- The front blade of a 0.5 kg sumo robot: it slides on the ring, gets under a rival and pushes it.
- Datum: the lip's centre on the ring; s runs up the slope, 34° to the ring.
- Supports: 10 mm wide at x = ±42, from s = 36 to 1 mm high ledges at s = 68; M2.5 threads at s = 50.
- Side plates: inner faces at x = ±47.
- Range module: looks level, 27.5 mm above the ring, through two 6 mm lenses at x = ±10.
- Steel visor over that view: 1 mm sheet, 39 mm wide, its top meeting the slope at s = 56.5, its cheeks ending 24.6 mm above the ring.
- Lamps: three of 3 mm, square to the slope, at s = 64, x = 0 and ±8.
- Loads: 6 N push; 0.12 J on the lip in a fall.
- It must not scratch the ring or cut hands.
- One a year.

Blows on a thin edge decide the material: 1.5 mm S355, laser-cut, with one fold, then ground at the lip and painted. Steel also lets the visor be soldered on, before painting.

The blade is 92 mm wide, 1 mm clear of each side plate, and its top edge butts on the ledges, which square it and take the push. Ahead of the supports it overhangs 36 mm; 6 N at the lip gives 6 x 36 / 34.5 = 6 MPa, so the push hardly bends it. A fall can. Only the screws hold the blade down, 50 mm from the lip, where the window and the screw holes leave 47 mm of its width, a section modulus of 17.6 mm³. Held so, the lip gives about 1 mm for 70 N. If the blade alone takes the 0.12 J, that means √(2 x 120 x 70) = 130 N and 130 x 50 / 17.6 = 370 MPa, just past the 355 MPa at which S355 yields. So the blade as drawn misses the fall, and its steel must change to S500MC, also 1.5 mm thick, which yields at 500 MPa and takes the same fold and solder. After a fall, check that the lip still lies flat on the ring, and bend it true or replace the blade before the next bout.

The lip is bevelled from below to lie flat on the ring. A 0.2 mm land and 1.5 mm corner radii take off the knife edge.

The window for the range module is 39.3 mm wide. Its tongue is not cut away but folded level, 24.6 mm above the ring, as the floor of the view. Reliefs 0.8 mm deep free the fold. The lamp holes are 3.6 mm.

The model, in CadQuery:

```python
"""Scoop. The lip is bevelled from below, so that it lies flat on the ring.

Drawn with its slope laid level: y is s, and z = 0 is the underside, so the datum at the lip lies at z = 1.5.
"""

from math import radians, tan
import cadquery as cq

SIDES = (-1, 1)
SHEET = 1
M1_6 = 1.6
M2 = 2
M2_5 = 2.5
CLEAR = {M1_6: 1.8, M2: 2.4, M2_5: 2.9}
WIDTH = 98
SLOPE = 34
SCOOP_W, SCOOP_L, SCOOP_T, SCOOP_BEND_R = 92, 68, 1.5, 2.5
LIP_BLUNT, LIP_CORNER_R = 0.3, 1.5  # the bevel leaves a land of 0.2, so that the lip cuts neither ring nor hand
SCOOP_SCREW_S = 50
HOOD_W = 39
HOOD_S = 56.5
WINDOW_S, SOLDER_GAP = 44, 0.15
SILL_W, SILL_L, RELIEF = HOOD_W - 2 * (SHEET + SOLDER_GAP), 10, 0.8  # the window's tongue, folded level as the hood's floor
LAMP_S = 64
LAMP_PITCH = 8
LAMP_D = 3
LAMP_X = (-LAMP_PITCH, 0, LAMP_PITCH)
SIDE_T = 2
SIDE_X = WIDTH / 2 - SIDE_T
SUPPORT_T = 10
SUPPORT_X = SIDE_X - SUPPORT_T / 2
LENS_PLAY = 0.6  # in the lamp holes
SILL_ROOT = WINDOW_S - (SCOOP_BEND_R + SCOOP_T) * tan(radians(SLOPE) / 2)  # where its bend begins


def scoop_blank():
    blank = (
        cq.Workplane("XY", origin=(0, LIP_BLUNT, 0))
        .box(SCOOP_W, SCOOP_L - LIP_BLUNT, SCOOP_T, centered=(True, False, False))
        .edges("|Z and <Y").fillet(LIP_CORNER_R)
        .edges("|Z and >Y").fillet(1)
        .faces(">Z").workplane(origin=(0, 0, 0))
        .pushPoints([(s * SUPPORT_X, SCOOP_SCREW_S) for s in SIDES])
        .hole(CLEAR[M2_5])
        .faces(">Z").workplane(origin=(0, 0, 0))
        .pushPoints([(x, LAMP_S) for x in LAMP_X])
        .hole(LAMP_D + LENS_PLAY)
    )
    sill = cq.Workplane("XY", origin=(0, SILL_ROOT - RELIEF, 0))
    window = sill.box(
        HOOD_W + 2 * SOLDER_GAP, HOOD_S + SOLDER_GAP - SILL_ROOT + RELIEF, SCOOP_T, centered=(True, False, False)
    )
    root = sill.box(SILL_W, RELIEF, SCOOP_T, centered=(True, False, False))
    return blank.cut(window).union(root)


fold = (
    cq.Workplane("XZ", origin=(0, SILL_ROOT, 0))
    .center(0, SCOOP_T / 2)
    .rect(SILL_W, SCOOP_T)
    .revolve(SLOPE, (0, -SCOOP_BEND_R - SCOOP_T / 2), (-1, -SCOOP_BEND_R - SCOOP_T / 2))
    .faces(">Y").workplane(centerOption="CenterOfMass")
    .rect(SILL_W, SCOOP_T)
    .extrude(SILL_L)
)

bevel = (
    cq.Workplane("YZ")
    .polyline([(0, 0), (SCOOP_T / tan(radians(SLOPE)), 0), (0, SCOOP_T)])
    .close()
    .extrude(SCOOP_W / 2, both=True)
)

result = scoop_blank().union(fold).cut(bevel)
```
